Two compound gears of a servo turn one above the other on a fixed upright pin. Please design that pin.

Heights are from the underside of the lower bush. That bush is 2 mm long with a 2.00 mm bore and must hold the pin fast. The lower gear sits from 2.05 to 5.1 mm and turns at up to 4,200 rpm; the upper sits from 5.15 to 12.35 mm and turns at 260 rpm. Both have hardened steel bores of 2.02 mm and are dropped on from above. The upper bush also has a 2.00 mm bore, from 12.45 mm to a closed end at 14.45 mm. It belongs to a cover that must slide on and off by hand.

At stall the upper gear pushes sideways with about 145 N at 6.9 mm and 52 N at 10.55 mm, in the same direction. The pin runs in grease, up to 60 °C. Quantity: 50,000 a year.

Bending comes first. The lower bush reacts with about 88 N, 5.9 mm from the larger load, so the moment is 519 N mm. On a 1.99 mm pin that is 519 / 0.77 = 670 MPa, counting the gear loads as points. Mild steel would bend, and the gears also need a hard surface to run on. I use 100Cr6, headed from wire, hardened and ground.

The running length is 1.99 mm, which leaves 0.03 mm in the gears and 0.01 mm in the upper bush, so the cover slides off. The foot is 2.02 mm over 1.85 mm of length, for a press fit in the lower bush. Nothing thicker stands above that bush, so the lower gear runs clear.

At 14.3 mm long, the pin stops 0.15 mm short of the closed end. The top has a 0.3 mm chamfer to lead gears and cover on; the foot has 0.15 mm, which also shows which end is which.

The model, in CadQuery:

```python
"""Centre pin. Its foot, at the end with the small chamfer, is pressed into the lower bush."""

import cadquery as cq

BORE_D = 2
PIN_PLAY = 0.01  # on the diameter: the running length in the upper bush
PIN_D = BORE_D - PIN_PLAY
CENTRE_PIN_L = 14.3
PRESS = 0.02  # on the diameter: the foot in the lower bush
LEAD = 0.15
PIN_LEAD = 0.3
BUSH_L = 2
PIN_FOOT_L = BUSH_L - LEAD

result = (
    cq.Workplane("XY")
    .circle((BORE_D + PRESS) / 2)
    .extrude(PIN_FOOT_L)
    .faces("<Z")
    .edges()
    .chamfer(LEAD)
    .faces(">Z")
    .workplane()
    .circle(PIN_D / 2)
    .extrude(CENTRE_PIN_L - PIN_FOOT_L)
    .faces(">Z")
    .edges()
    .chamfer(PIN_LEAD)
)
```
